- One of two landing skids of a 27.5 kg delivery drone.
- Datum: middle of the body's rear end at its seam; this skid is on the −x side, y aft, z up. The floor is at z −330.
- Front mount: a socket of 16.1 mm bore and 44 mm length, centred at (−181, −259, 54). Two M4 bolts cross it along y, 24 mm apart.
- Rear mount: a cross tube with 16.3 mm holes, centred at (−156, 387, 142.5), with one M4 bolt along y.
- Both mounts lean 11°, upper end toward the middle. The skid is pushed up into both at once.
- A cargo box 301 mm wide, between z −231 and 108, slides out aft past the skid.
- Load: 67 N at each leg at rest, 200 N in a hard landing.
- Outdoors, on hard ground; 100 a year.

One bent tube makes both legs and the runner, with no joint near the ground. I use 16 × 1 mm 6061, which fits both mounts directly.

The two straight ends are parallel, both leaning 11°, so the skid slides into socket and cross tube in one movement. The runner's centre line is at z −322, which puts the tube on the floor. It runs from y −259 to 227, then rises to a knee at y 387, so that the rear leg stands behind the runner. All bends have a 48 mm radius, three tube diameters.

The worst lever is at the back. The runner leaves the floor about 177 mm ahead of the rear leg and 80 mm outside its mount. If that mount alone holds 200 N there, it sees 200 × 0.194 = 39 N m. On 166 mm³ that is about 235 MPa, close under the yield of 6061-T6. A harder landing will bend the tube.

At the height of the box's top the rear leg still clears it by about 4 mm.

The part in FreeCAD (millimetres):

```python
"""Left skid."""

import math
import FreeCAD as App
import Part
from FreeCAD import Vector

CLEAR = {3: 3.4, 4: 4.5, 5: 5.5, 6: 6.6}
LONGERON_Z = 120
LONGERON = 20
CROSS_TUBE = 25
CROSS_TUBE_Z = LONGERON_Z + (LONGERON + CROSS_TUBE) / 2
LEG_D, LEG_WALL, LEG_BEND, LEG_LEAN = 16, 1, 48, 11
LEG_FOOT, LEG_HEEL, LEG_KNEE = (254, -259, -322), (238, 227, -322), (222, 387, -195)
LEG_TOPS = (78, 160)  # front and rear end
SOCKET_Z = 54
SOCKET_PITCH = 24
SIDES = (-1, 1)


def leg_axis(side, z, rear=False):
    """A place on the straight front or rear end of a skid, with its z up the tube."""
    x, y, foot = LEG_KNEE if rear else LEG_FOOT
    return App.Placement(
        Vector(side * (x - (z - foot) * math.tan(math.radians(LEG_LEAN))), y, z),
        App.Rotation(Vector(0, 1, 0), -side * LEG_LEAN),
    )


def socket_bolts(side):
    return [leg_axis(side, SOCKET_Z).multVec(Vector(0, 0, k * SOCKET_PITCH / 2)) for k in SIDES]


def skid_points(side):
    bends = [Vector(side * x, y, z) for x, y, z in (LEG_FOOT, LEG_HEEL, LEG_KNEE)]
    return [leg_axis(side, LEG_TOPS[0]).Base, *bends, leg_axis(side, LEG_TOPS[1], rear=True).Base]


def skid_bolts(side):
    return [*socket_bolts(side), leg_axis(side, CROSS_TUBE_Z, rear=True).Base]


def bent_path(points, radius):
    """A wire through the points, with an arc at each bend."""
    edges = []
    start = points[0]
    for before, corner, after in zip(points, points[1:], points[2:]):
        u = (before - corner).normalize()
        v = (after - corner).normalize()
        half = u.getAngle(v) / 2
        setback = radius / math.tan(half)
        arc_start = corner + u * setback
        arc_end = corner + v * setback
        arc_mid = corner + (u + v).normalize() * (radius / math.sin(half) - radius)
        edges.append(Part.LineSegment(start, arc_start).toShape())
        edges.append(Part.Arc(arc_start, arc_mid, arc_end).toShape())
        start = arc_end
    edges.append(Part.LineSegment(start, points[-1]).toShape())
    return Part.Wire(edges)


def make_skid(side):
    path = bent_path(skid_points(side), LEG_BEND)
    top = leg_axis(side, LEG_TOPS[0])
    normal = top.Rotation.multVec(Vector(0, 0, 1))
    outer, inner = [
        path.makePipeShell([Part.Wire([Part.Circle(top.Base, normal, r).toShape()])], True, False)
        for r in (LEG_D / 2, LEG_D / 2 - LEG_WALL)
    ]
    skid = outer.cut(inner)
    for point in skid_bolts(side):
        skid = skid.cut(
            Part.makeCylinder(CLEAR[4] / 2, 2 * LEG_D, point - Vector(0, LEG_D, 0), Vector(0, 1, 0))
        )
    return skid


result = make_skid(-1)
Part.show(result)
```
